Please design the one electrical bond between a transformer's laminated core and its steel clamp frame. It drains the charge that the core picks up from the windings. It carries no load current, and there must be no second bond.

Zero is the vertical plane where two packets of core sheets part, at the level of the beam's top face. The sheets outside that plane begin 7.5 mm below this level and run well over 100 mm down. The beam is painted. Its flange starts 36 mm outward from the plane and ends at 123 mm. An M12 bolt stands in it at 88 mm, with a 24 mm washer.

The core is laced by hand and then clamped hard, so anything between the sheets holds them apart by its own thickness. It all lies in hot oil. Quantity: 120 a year.

A thin copper strip does this without a joint in the core: one leg is laid between the sheets during lacing, and the clamp presses them onto it.

It is 0.5 mm thick, to part the sheets as little as possible, and 40 mm wide. The leg reaches 65 mm below the flange's top. The first 7.5 mm is above the outer sheets, which leaves at least 57.5 × 40 mm of contact on each face.

The other leg lies flat on the flange. It is 106 mm long, with a 13.5 mm hole at 88 mm for the bolt. That leaves 8 mm of strip on each side of the washer and keeps the end 17 mm inside the flange's edge.

The strip is cut flat, bent square round a 1 mm radius, and tinned so that its contacts stay good. The flange's paint must come off under the strip before it is bolted down, or the core may be left unearthed. The core sheets keep their insulating coating: it is only some thousandths of a millimetre thick, and over this area it lets so small a charge drain.

The part in CadQuery (millimetres):

```python
"""Earth strap. Its leg is laid between the sheets as the top yoke is laced, and the clamp presses them on it.

z = 0 is the strip's upper face, 0.5 above the beam's top face.
"""

import cadquery as cq

PACKETS = ((270, 37), (250, 63), (230, 80), (215, 89), (195, 100), (175, 109), (135, 122))  # sheet width, outer face
BOLT_X = 197  # line of the strap's bolt, from the middle of the core
CLEAR = {6: 6.6, 10: 11, 12: 13.5, 16: 18, 20: 22, 24: 25}  # holes for screws
STRAP_W = 40
STRAP_T = 0.5
STRAP_BEND = 1
STRAP_DROP = 65
STRAP_REACH = 215
STRAP_X = PACKETS[-2][1]  # between the two outermost packets
EARTH_STRAP = (STRAP_W, STRAP_T, STRAP_BEND, STRAP_DROP + STRAP_T, STRAP_REACH - STRAP_X, BOLT_X - STRAP_X)


def angle_strip(width, thickness, bend, drop, reach, hole_at):
    """A strip bent square: one leg hangs down from z = 0, the other reaches along x and takes an M12 bolt."""
    return (
        cq.Workplane("XZ")
        .polyline([(0, 0), (0, -drop), (thickness, -drop), (thickness, -thickness), (reach, -thickness), (reach, 0)])
        .close()
        .extrude(width / 2, both=True)
        .edges(cq.selectors.NearestToPointSelector((thickness, 0, -thickness)))
        .fillet(bend)
        .edges(cq.selectors.NearestToPointSelector((0, 0, 0)))
        .fillet(bend + thickness)
        .copyWorkplane(cq.Workplane("XY"))
        .pushPoints([(hole_at, 0)])
        .hole(CLEAR[12])
    )


result = angle_strip(*EARTH_STRAP)
```
